800,000 a year, four to each toy quadcopter: a seat that fixes one small motor to a circuit board, put together by hand from above. Datum: motor axis at the board's top face, z up, mm.

- Board: 1 thick, 6.5 hole, with a 1.1 round keyway centred on the hole's edge at +x.
- Motor: can 5 diameter, 11 long, front face at z = 5.3 with its edge rounded 0.2, shaft up. Two 0.55 leads leave its lower end at (-1.2, ±0.6).
- Propeller: hub 2.7 diameter from z = 6; blades sweep from z = 6.6.
- Floor: z = -9.7.

The motor weighs 1 g, lifts 60 mN and gives 0.4 mN m when stalled. It gets pulled upward whenever a child changes the propeller. In a tilted landing something other than the motor must touch the ground first. There is no room for screws.

Both joints have to be snaps, so I choose PA6. The fingers over the motor bend to an estimated 3 % strain, more than ABS would stand.

The cup drops through the board until its collar seats. Two barbed tongues catch below, and the motor then blocks them. Each tongue is 0.68 mm thick and bends in by 0.3 mm. At 2 mm long, on a stiff root, it would strain 1.5 × 0.68 × 0.3 / 2² = 7.7 %, and PA6 stands about 4 % dry and 6 % moist. So the slits beside the tongues run down to z = -4.7, which makes them 3.5 mm long: 1.5 × 0.68 × 0.3 / 3.5² = 2.5 %. Four crush ribs take out the play. A key in the keyway holds the torque: 0.4 mN m / 3.25 mm = 0.12 N.

The can stands on a 1.4 mm wide bar, with the leads passing beside it and out through an arch between two feet. The feet reach z = -7.5, 1.8 mm below the motor. On top, two lips overhang the can by 0.3 mm, of which only 0.1 mm lies over its flat face, inside the rounded edge; whether a tight propeller pulls it past them needs a test.

At 800,000 a year, a mould without slides pays. The collar is gapped above each tongue, so the upper half reaches the barb's ledge. Prongs from below pass the bar to form the undersides of the lips.

The model, in CadQuery:

```python
"""Motor holder."""

import math
import cadquery as cq

BOARD_T = 1
SEAT_D = 6.5
MOTOR_D, MOTOR_L, MOTOR_FACE = 5, 11, 5.3  # the front face stands this high over the board
HOLDER_BORE, BORE_DRAFT = MOTOR_D - 0.05, 0.55
GRIP_BORE, GRIP_H = MOTOR_D - 0.15, 1.5  # the fingers' tips spring against the can
CUP_D, FOOT_D, FOOT_Z = SEAT_D - 0.1, 6.25, -7.5
CRUSH_RIB_D, CRUSH_RIB_TIGHT = 0.4, 0.2  # four ribs hold the cup tight in the board
KEY_D = 0.8  # takes the motor's torque into the board
COLLAR_D, COLLAR_H, SHOULDER_R = 6.9, 1.3, 0.5
FINGER_D, FINGER_TIP_D, FINGER_H = 6.6, 6.3, 6.3
FINGER_SPAN, FINGER_TAPER, FINGER_ROOT_R = 72, 3, 0.8
LIP_GAP, LIP_Z = MOTOR_D - 0.6, MOTOR_FACE + 0.1  # the lips' edges are straight, so a finger opens no further than its lip overhangs
MOUTH_D, LEAD_IN = MOTOR_D + 0.4, 30  # the can enters a cone of this half angle
RIB_AT, RIB_D, RIB_H = 3.15, 1.6, 2
GAP_W, TONGUE_W = 2.4, 1.3
SLIT_Z = -4.7  # foot of the slits beside each tongue, deep enough for the tongue to snap in at under 3 % strain
BARB, BARB_H, BARB_PLAY = 0.3, 1.2, 0.2
ARCH_W, ARCH_FOOT_W, ARCH_Z = 4.2, 4.9, -4.7
BAR_W, BAR_T = 1.4, 0.9


def holder_gap():
    """The gap between the collar's round shoulders, with a slit down each side of the tongue."""
    top, wide = -BOARD_T - BARB_PLAY, GAP_W / 2 + SHOULDER_R
    side = [(TONGUE_W / 2, top), (TONGUE_W / 2, SLIT_Z), (GAP_W / 2, SLIT_Z), (GAP_W / 2, COLLAR_H + 0.05), (wide, COLLAR_H + 0.05), (wide, FINGER_H)]
    shoulders = cq.selectors.BoxSelector((-GAP_W / 2 - 0.1, -1, COLLAR_H), (GAP_W / 2 + 0.1, 1, COLLAR_H + 0.1))
    return (
        cq.Workplane("XZ", origin=(0, COLLAR_D, 0))
        .polyline(side + [(-x, z) for x, z in reversed(side)])
        .close()
        .extrude(2 * COLLAR_D)
        .edges("|Y and <Z")
        .fillet(0.25)
        .edges(shoulders)
        .fillet(SHOULDER_R - 0.02)
    )


def holder_bore():
    """The bore's two sides and its middle. Their drafts run opposite ways, so the fingers grip the can's top and the feet its bottom."""
    floor, bore, slope = MOTOR_FACE - MOTOR_L, HOLDER_BORE / 2, math.tan(math.radians(BORE_DRAFT))
    band = cq.Workplane("XY").box(GAP_W, 2 * MOTOR_D, 4 * MOTOR_L)
    wall = [(bore + slope * (LIP_Z - FOOT_Z), FOOT_Z), (bore + slope * GRIP_H, LIP_Z - GRIP_H), (GRIP_BORE / 2, LIP_Z)]
    sides = cq.Workplane("XZ").polyline([(0, FOOT_Z), *wall, (0, LIP_Z)]).close().revolve()
    middle = (
        cq.Workplane("XZ")
        .polyline([(0, floor), (bore, floor), (bore + slope * (LIP_Z - floor), LIP_Z), (0, LIP_Z)])
        .close()
        .revolve()
    )
    return sides.cut(band), middle.intersect(band)


def holder_windows():
    """The two wedges between the fingers, over the collar; they widen upward, so a finger bends evenly along its length."""
    spread, widen = 1 / math.tan(math.radians(FINGER_SPAN / 2)), FINGER_H * math.tan(math.radians(FINGER_TAPER))
    top = [(side * (spread * y + widen * math.hypot(1, spread)), y) for side, y in ((-1, COLLAR_D), (1, COLLAR_D), (1, 0.7), (-1, 0.7))]
    wedge = (
        cq.Workplane("XY", origin=(0, 0, COLLAR_H + FINGER_H))
        .polyline(top)
        .close()
        .extrude(-FINGER_H, taper=FINGER_TAPER)
        .faces("<Z")
        .edges("not |X")
        .fillet(FINGER_ROOT_R)
    )
    return wedge.union(wedge.rotate((0, 0, 0), (0, 0, 1), 180))


floor, bore, lip = MOTOR_FACE - MOTOR_L, HOLDER_BORE / 2, LIP_GAP / 2
ramp = (MOUTH_D / 2 - lip) / math.tan(math.radians(LEAD_IN))

# cup, collar and sleeve
holder = (
    cq.Workplane("XZ")
    .polyline([
        (0, FOOT_Z), (FOOT_D / 2, FOOT_Z), (CUP_D / 2, -BOARD_T), (CUP_D / 2, 0), (COLLAR_D / 2, 0), (COLLAR_D / 2 - 0.02, COLLAR_H - 0.4),
        (FINGER_D / 2, COLLAR_H), (FINGER_TIP_D / 2, FINGER_H), (0, FINGER_H),
    ])
    .close()
    .revolve()
    .edges(">Z")
    .fillet(0.35)
    .edges("<Z")
    .chamfer(0.2)
)

# a buttress at the root of each finger bears on the board
buttress = (
    cq.Workplane("XZ")
    .polyline([(0, 0), (RIB_D / 2, 0), (RIB_D / 2 - 0.05, RIB_H / 3), (RIB_D / 16, RIB_H), (0, RIB_H)])
    .close()
    .revolve()
)
holder = holder.union(cq.Workplane("XY").polarArray(RIB_AT, 0, 360, 2).eachpoint(buttress.val()))

# key and crush ribs
for start, count, r, d in ((0, 1, SEAT_D / 2, KEY_D), (45, 4, (SEAT_D + CRUSH_RIB_TIGHT - CRUSH_RIB_D) / 2, CRUSH_RIB_D)):
    rib = (
        cq.Workplane("XZ")
        .polyline([(0, 0), (d / 2, 0), (d / 2 - 0.01, -BOARD_T), (d / 4, -BOARD_T - d / 2), (0, -BOARD_T - d / 2)])
        .close()
        .revolve()
    )
    holder = holder.union(cq.Workplane("XY").polarArray(r, start, 360, count).eachpoint(rib.val()))

# they catch under the board, and the motor then blocks them
top, tip = -BOARD_T - BARB_PLAY, SEAT_D / 2 + BARB
barbs = (
    cq.Workplane("XZ")
    .polyline([(bore, top), (bore, top - BARB_H), (FOOT_D / 2 - 0.05, top - BARB_H), (tip, top - 0.25), (tip, top)])
    .close()
    .revolve()
    .intersect(cq.Workplane("XY").box(TONGUE_W, 2 * COLLAR_D, 2 * FINGER_H))
)
holder = holder.union(barbs)

sides, middle = holder_bore()
holder = holder.cut(sides).cut(middle)

# the lip over the can, with its lead-in, and the room between the feet
mouth = (
    cq.Workplane("XZ")
    .polyline([(0, FOOT_Z), (bore, FOOT_Z), (bore - 0.02, floor), (lip, floor), (lip, FINGER_H - ramp), (MOUTH_D / 2, FINGER_H), (0, FINGER_H)])
    .close()
    .revolve()
)
lip_gap = cq.Workplane("XY", origin=(0, 0, LIP_Z)).box(LIP_GAP, COLLAR_D, FINGER_H, centered=(True, True, False))
holder = holder.cut(mouth).cut(lip_gap).cut(holder_windows()).cut(holder_gap())

# arch between the feet, for the leads
arch = (
    cq.Workplane("YZ", origin=(-COLLAR_D, 0, 0))
    .polyline([(-ARCH_FOOT_W / 2, FOOT_Z), (ARCH_FOOT_W / 2, FOOT_Z), (ARCH_W / 2, ARCH_Z), (-ARCH_W / 2, ARCH_Z)])
    .close()
    .extrude(2 * COLLAR_D)
    .edges("|X and >Z")
    .fillet(1)
)
holder = holder.cut(arch)

# the motor stands on this bar
bar = cq.Workplane("XY", origin=(0, 0, floor - BAR_T)).box(BAR_W, HOLDER_BORE + 0.4, BAR_T, centered=(True, True, False))

result = holder.union(bar)
```
